Please design the anchor that holds a robot's cable harness where it leaves the turning shoulder for the arm. The harness is a Ø16 bundle and runs outwards through a window in the shoulder's cast ear.

Put the origin on the ear's outer face, midway between two M4 threads that stand 14 mm apart in height. The window's edge is 6 mm to the right of them; 3 mm further in, the window is 31 mm high, centred on the same level. The harness must be tied 48 mm inside the face, with its centre 19 mm to the right of the origin and level with it. It pulls with up to 10 N in any direction as the joints turn. A cover closes over the face, with 8 mm of room. Dry and enclosed; 500 a year.

The tie point lies deep inside the ear, but the threads are on its face. An angle does this: a 17 mm foot on the face and a 56 mm leg that reaches in through the window. Both are 26 mm wide, which passes the 31 mm window.

It is laser cut from 1.5 mm DC01, bent once with a 1.5 mm inner radius, and zinc plated. No tool has to be made for it.

The pull acts 48 mm from the foot: 10 × 48 = 480 N mm. Across the two Ø4.5 screw holes 17 mm of sheet are left, with a section modulus of 17 × 1.5² / 6 = 6.4 mm³. That gives 75 MPa, about half of the steel's yield.

Two Ø4.5 eyes, 12 mm apart across the leg, take a cable tie round the bundle. The leg's face is half a millimetre off the bundle, so the tie draws it flat against the sheet.

The model, in build123d:

```python
"""Shoulder cable bracket.

The origin is the bend's outer corner, before rounding, in the middle of the width. x runs along the foot, away from the window,
y up, and z along the leg, into the ear. The brief's origin, on the ear's face between the threads, is (10.5, 0, 1.5) here.
"""

from functools import cache
from types import SimpleNamespace as Sizes
from build123d import *

def grid(us, vs):
    return [(u, v) for u in us for v in vs]


THREAD = {
    3: Sizes(pitch=0.5, drill=2.5, clear=3.4, head=5.5, seat=6, key=2.5, depth=8),
    4: Sizes(pitch=0.7, drill=3.3, clear=4.5, head=7, seat=8, key=3, depth=10),
    5: Sizes(pitch=0.8, drill=4.2, clear=5.5, head=8.5, seat=9.5, key=4, depth=12),
    6: Sizes(pitch=1, drill=5, clear=6.6, head=10, seat=11, key=5, depth=14),
    10: Sizes(pitch=1.5, drill=8.5, clear=11, head=16, seat=18, key=8, depth=20),
    12: Sizes(pitch=1.75, drill=10.2, clear=14, head=18, seat=20, key=10, depth=24),
}
BRACKET = Sizes(t=1.5, bend=1.5, width=26, margin=6.5, holes=(-7, 7),  # foot, leg and tie eyes of each
                base=(17, 64, grid((0,), (46, 58))), shoulder=(17, 56, grid((-6, 6), (49.5,))), arm=(17, 31, grid((0,), (14, 26))))


def point(axis, level, uv):
    xyz = list(uv)
    xyz.insert("XYZ".index(axis[-1]), level)
    return Vector(*xyz)


def outward(way):
    return point(way, 1 if way[0] == "+" else -1, (0, 0))


def spot(face, uv=(0, 0)):
    """The place at a point of a face, z out of the face."""
    way, level = face
    return Plane(point(way, level, uv), (0, 1, 0) if way[1] == "X" else (1, 0, 0), outward(way)).location


def rod(axis, uv, d, start, end, end_d=None):
    plane = Plane(spot((("+" if end > start else "-") + axis, start), uv))
    return Solid.make_cone(d / 2, end_d / 2, abs(end - start), plane) if end_d else Solid.make_cylinder(d / 2, abs(end - start), plane)


def remove(*solids):
    add(list(solids), mode=Mode.SUBTRACT)


def bracket_screws(foot):
    return [(foot - BRACKET.margin, v) for v in BRACKET.holes]


def cable_bracket(foot, leg, eyes):
    """An angle with two screw holes in its foot and two eyes for a tie in its leg."""
    t = BRACKET.t
    with BuildPart() as angle:
        with BuildSketch(Plane.XZ) as section:
            Polygon((0, 0), (foot, 0), (foot, t), (t, t), (t, leg), (0, leg), align=None)
            fillet(section.vertices().sort_by_distance((t, t, 0))[0], BRACKET.bend)
            fillet(section.vertices().sort_by_distance((0, 0, 0))[0], BRACKET.bend + t)
        extrude(amount=BRACKET.width / 2, both=True)
        remove(*[rod("Z", p, THREAD[4].clear, -1, 2 * t) for p in bracket_screws(foot)])
        remove(*[rod("X", p, THREAD[4].clear, -1, 2 * t) for p in eyes])
    return angle.part


@cache
def make_shoulder_cable_bracket():
    return cable_bracket(*BRACKET.shoulder)


result = make_shoulder_cable_bracket()
```
